- Holds a cable bundle still inside a robot's elbow housing, just behind the rear hatch, with one cable tie.
- Datum: the left-hand one of two M4 threads, seen from the robot's front, through the housing, with the second thread 16 mm to the right, at the same height. The recess opens to the robot's rear, so whoever faces it sees left and right changed over.
- The tie grips 36 mm above the threads and 12 mm to the right of the datum.
- Seat: a flat recess below the hatch, from 9 mm left of the datum to 25 mm right, and from 8 mm below to 8 mm above. Higher up the hatch is open.
- A cover closes the recess 5 mm above its floor; screw heads, 2.2 mm high, must fit under it too.
- Pull on the tie: up to 20 N, square to the recess.
- 1,500 a year.

The tie point hangs over an open hatch, so the piece is a foot on the ledge with a narrow finger standing up from it.

The finger is 8 mm wide, easy to pass a tie round, and ends 14 mm above the tie so that the tie does not slip off. Its middle lies between the two screws, 4 mm from the second. With two screws 16 mm apart the foot cannot turn. The foot is 28 x 12 mm and stays inside the recess.

Thickness is set by the cover: 2 mm of sheet and 2.2 mm of screw head leave 0.8 mm. At the finger's root, 30 mm below the tie, 20 N give 600 N mm on 8 x 2² / 6 = 5.3 mm³, or 113 MPa. DC01 bears that, though with little to spare, so the bar is for guiding cables and not for hauling on them.

It is cut flat by laser and needs no fold.

CAD program (CadQuery, mm):

```python
"""Tie bar.

The origin is on the robot's elbow axis: X forward, Y to the brief's right, Z up.
The brief's datum thread is at Y 8, Z 86, and the recess's floor at X -50.
"""

import cadquery as cq

CLEARANCE = {3: 3.4, 4: 4.5, 5: 5.5, 6: 6.6, 8: 9, 10: 11}
HOUSING_BACK = -55
TIE_BAR_X, TIE_BAR_Y = HOUSING_BACK + 5, 20
SCREW_SIZE, SCREW_GRIP = 4, 2
SCREW_POINTS = [(TIE_BAR_Y + y, 86) for y in (-12, 4)]

y = TIE_BAR_Y
edge = [
    (y - 18, 80),
    (y + 10, 80),
    (y + 10, 92),
    (y + 4, 92),
    (y + 4, 136),
    (y - 4, 136),
    (y - 4, 92),
    (y - 18, 92),
]

result = (
    cq.Workplane("YZ", origin=(TIE_BAR_X, 0, 0))
    .polyline(edge)
    .close()
    .extrude(-SCREW_GRIP)
    .edges("|X").edges(">>Z[1]").fillet(2)
    .edges("|X").edges("<Z").fillet(4)
    .edges("|X").edges(">Z").fillet(3)
    .pushPoints(SCREW_POINTS)
    .circle(CLEARANCE[SCREW_SIZE] / 2)
    .cutBlind(-SCREW_GRIP)
)
```
